Welding current must not pass from a torch bracket into the carriage that carries it. The bracket's 9.97 mm steel shank runs through a block 20 mm thick, inside a slit steel sleeve of 13 mm bore and 16.8 mm length. I want one part, used from both ends, that separates shank and bracket from sleeve and block.

Measured from the block's faces, there is a 22 mm counterbore at each end: 0.5 mm deep on the bracket's side, 2.5 mm on the other. On the bracket's side the bracket must stand 1 mm off the block. On the other a steel washer, 15 mm across and 1 mm thick, should end flush with the block.

The shank turns when the torch is tilted; then a screw squeezes the sleeve shut with up to 5 kN. Expect heat from the torch, and about 100 V. We need 1200 a year.

Heat and a lasting squeeze rule out most thermoplastics, which creep until the torch droops. Phenolic laminate insulates, keeps its shape when hot and turns well from rod.

The body is 12.98 mm outside with a reamed 10 mm bore, so its wall is 1.5 mm. It is 8.4 mm long, half of the sleeve, so two of them line it from both ends.

The collar is 1.5 mm thick, and that one size suits both sides. In the shallow counterbore it stands 1 mm proud and holds the bracket off the block. In the deep one it leaves exactly 1 mm for the washer. Its 21.5 mm diameter nearly fills the counterbore and reaches 3.25 mm beyond the washer's edge, so a film of dust has some way to go before it bridges the gap.

The pressure under a hard-tightened screw, which I estimate at 170 MPa, is still to be tested.

The model, in FreeCAD:

```python
"""Insulating bush."""

import FreeCAD as App
import Part
from FreeCAD import Vector

LEAD_IN = 0.3

SWIVEL_T = 20
SHANK_D = 10
TILT_SLEEVE_BORE = 13
SHIM_T = 1
COLLAR_D = 21.5
COLLAR_T = 1.5
BRACKET_GAP = 1
COLLAR_SEATS = (SHIM_T + COLLAR_T, COLLAR_T - BRACKET_GAP)  # their depths, inboard and outboard
TILT_SLEEVE_L = SWIVEL_T - sum(COLLAR_SEATS) - 0.2
INSULATOR_D = TILT_SLEEVE_BORE - 0.02
INSULATOR_OUTSIDE = [
    (COLLAR_D / 2 - LEAD_IN, -COLLAR_T),
    (COLLAR_D / 2, -COLLAR_T + LEAD_IN),
    (COLLAR_D / 2, -LEAD_IN),
    (COLLAR_D / 2 - LEAD_IN, 0),
    (INSULATOR_D / 2, 0),
    (INSULATOR_D / 2, TILT_SLEEVE_L / 2 - LEAD_IN),
    (INSULATOR_D / 2 - LEAD_IN, TILT_SLEEVE_L / 2),
]


def turned(outside, bore, edge=LEAD_IN):
    """Revolves an outside (r, z) with a chamfered bore."""
    r, z0, z1 = bore / 2, outside[0][1], outside[-1][1]
    outline = [*outside, (r + edge, z1), (r, z1 - edge), (r, z0 + edge), (r + edge, z0)]
    points = [Vector(x, 0, z) for x, z in outline]
    face = Part.Face(Part.makePolygon([*points, points[0]]))
    return face.revolve(Vector(0, 0, 0), Vector(0, 0, 1), 360)


result = turned(INSULATOR_OUTSIDE, SHANK_D)
Part.show(result)
```
